Each tray of a serving robot is held at one edge by a pair of these arms: 16,000 a year. Distances run out from the beam that carries them; depths are below the tray's top.

- Beam: flat upright face with two M5 threads, 17 mm to each side of the arm's middle, 24 deep.
- Tray: underside 11.9 deep at the beam, rising 0.014 mm per mm outward; it ends at 347 mm. M4 screws come down through it at 49 and 248 mm.
- A wall in front of the beam has a window for the arm: 20 mm wide from 10 to 70 deep, and 54 mm wide from 13 to 35 deep.
- Beyond 180 mm nothing may hang deeper than 30 mm, to leave room for plates below.
- Worst load: 98 N on one arm, 247 mm out.
- Seen by guests, wiped daily.

The moment is 98 x 0.247 = 24 N m at the beam and falls outward, so the arm is 56 mm deep at the root and about 14 mm from 173 mm on. At 16,000 a year it is die cast in A380 and painted.

The side is an open lattice: chords about 2 mm thick and 18 mm wide, with slanting struts. This saves metal and keeps the walls even for casting. Where the arm becomes shallow the moment is 98 x 0.074 = 7.3 N m. Over 11.4 mm between chords that is 640 N on some 36 mm², or 18 MPa before local bending. The force in the chords peaks further in, at 135 mm: 98 x 0.112 = 11 N m over 13.5 mm is 810 N, or 23 MPa. The struts all lean one way, so shear bends them, most of all at 77 mm. There 98 x 0.17 = 16.7 N m over 27.1 mm is 615 N, and through the lower chord's slope of 0.35 this gives 215 N upright, 117 N more than the load. Times half the struts' pitch of 17.9 mm, that bends each strut's ends with 1050 N mm; on 18 x 2²/6 = 12 mm³ it makes 87 MPa, about half of the 160 MPa or so at which A380 yields.

Two ears, 5.15 mm thick, take the M5 bolts. The heel presses 44 mm below them, so each bolt pulls 24.2/0.044/2 = 275 N. The bolt holes are cored.

At 49 and 248 mm solid nubs interrupt the lattice for the tray's M4 threads. They reach 14 mm below the tray's underside. The hole at 49 mm is drilled 10.6 mm deep, and its point ends 11.5 mm below the underside, so 2.5 mm stay solid under it. At 248 mm the nub joins the lower chord, and the hole goes right through both. Below nubs of only 5.5 mm, drill and tap would run partly in a slanting strut and partly in air, and could wander or snap. Dies part along the arm's middle, and the sides lean 0.6 to 1.5 degrees from there.

CAD program (CadQuery, mm):

```python
"""Tray support. x runs outward, and the beam's face is at x = -149; y = 0 is the arm's middle, z = 0 the tray's top."""

import math
import cadquery as cq

FAR = 400  # beyond the whole part
SPACE_X = 28
TRAY_L = 340
TRAY_EDGE, TRAY_SLOPE = 7, 0.014  # thickness at the tip; rise of the underside
TRAY_SCREWS, SUPPORT_THREAD = (-100, 99), (9.4, 10.6)  # tapped and drilled
SUPPORT_W = 18
SUPPORT_WEB = 2.2
SUPPORT_EAR = 17
SUPPORT_BOLT = -24
SEAT_X, EAR_T = -149, 5.15  # the beam's face, and the thickness of the ears that are bolted to it
CHORD = [(SEAT_X, -68, 0), (-25, -23, 280), (116, -23, 25), (139, -11, 1)]  # x, below the tray's top, radius
STRUT_FIRST, STRUT_PITCH, STRUT_COUNT, STRUT_ANGLE = -131, 17.9, 15, 62


def tapped_hole(at, d, pitch, thread, depth):
    """Blind, downward from at, and ending in the drill's point."""
    r = (d - pitch) / 2
    profile = [(0, 0), (d / 2, 0), (d / 2, -thread), (r, -thread), (r, -depth), (0, -depth - r * math.tan(math.radians(31)))]
    return cq.Workplane("XZ", origin=at).polyline(profile).close().revolve(360, (0, 0, 0), (0, 1, 0))


def rounded(width, height, r):
    return cq.Sketch().rect(width, height).vertices().fillet(r).reset().faces().val().outerWire()


def tapered(plane, wire, length, draft):
    """A block from plane along its normal, which narrows by its draft."""
    far = wire.offset2D(-length * math.tan(math.radians(draft)), "intersection")[0]
    return cq.Solid.makeLoft([wire, far.moved(cq.Location((0, 0, length)))]).moved(plane.location)


def tray_under(x):
    return -TRAY_EDGE - TRAY_SLOPE * (SPACE_X + TRAY_L / 2 - x)


def support_bolt_holes():
    far = 5.8 / 2 - 8 * math.tan(math.radians(1.5))
    return [
        cq.Solid.makeCone(5.8 / 2, far, 8, cq.Vector(SEAT_X, s * SUPPORT_EAR, SUPPORT_BOLT), cq.Vector(1, 0, 0))
        for s in (-1, 1)
    ]


def support_casting():
    root_x, rail = SEAT_X - 0.04, SUPPORT_WEB + 0.3
    middle = cq.Plane.named("XZ")

    points = [
        (root_x, CHORD[0][1]),
        *(c[:2] for c in CHORD[1:]),
        (CHORD[-1][0], tray_under(CHORD[-1][0])),
        (root_x, tray_under(root_x)),
    ]
    sketch = cq.Sketch().polygon([*points, points[0]])
    for x, z, r in CHORD[1:]:
        sketch = sketch.reset().vertices(cq.selectors.NearestToPointSelector((x, z, 0))).fillet(r)
    outline = sketch.reset().faces().val().outerWire()

    cells = (
        cq.Sketch()
        .face(outline.offset2D(-rail + 0.2, "intersection")[0])
        .push([(STRUT_FIRST + k * STRUT_PITCH, -10) for k in range(STRUT_COUNT)])
        .rect(160, SUPPORT_WEB, angle=STRUT_ANGLE, mode="s")
        .reset()
        .push([(root_x, -40)])
        .rect(11, 80, mode="s")
        .reset()
        .push([(x, tray_under(x)) for x in TRAY_SCREWS])  # nubs for the tray's screws, deeper than the blind hole; the outer one joins the lower chord
        .face(rounded(7, 28, 1), mode="s")
        .reset()
        .clean()
    )
    holes = [
        f.outerWire().offset2D(-0.6, "intersection")[0].offset2D(0.6, "arc")[0]
        for f in cells.faces().vals()
        if f.Area() > 25
    ]

    support = cq.Workplane(obj=tapered(middle, outline, SUPPORT_W / 2, 1))
    for hole in holes:
        support = support.cut(tapered(middle, hole, SUPPORT_W / 2 + 1, -1.5))

    ear_plane = cq.Plane((SEAT_X + 2, -SUPPORT_EAR - 9, SUPPORT_BOLT), (1, 0, 0), (0, 1, 0))
    support = support.union(tapered(ear_plane, rounded(2 * (EAR_T - 2), 20, 1), SUPPORT_EAR + 9, -0.6))  # ear
    support = support.mirror("XZ", union=True)

    support = support.cut(cq.Workplane("XY").box(FAR, FAR, FAR).translate((SEAT_X - FAR / 2, 0, 0)))
    for hole in support_bolt_holes():
        support = support.cut(hole)
    return support


blind, through = TRAY_SCREWS
bore = cq.Workplane("XY", origin=(through, 0, CHORD[2][1] - 1)).circle(4 / 2).extrude(1 - CHORD[2][1])
support = (
    support_casting()
    .cut(tapped_hole((blind, 0, tray_under(blind) + 0.1), 4, 0.7, *SUPPORT_THREAD))
    .cut(bore)
)

result = support
```
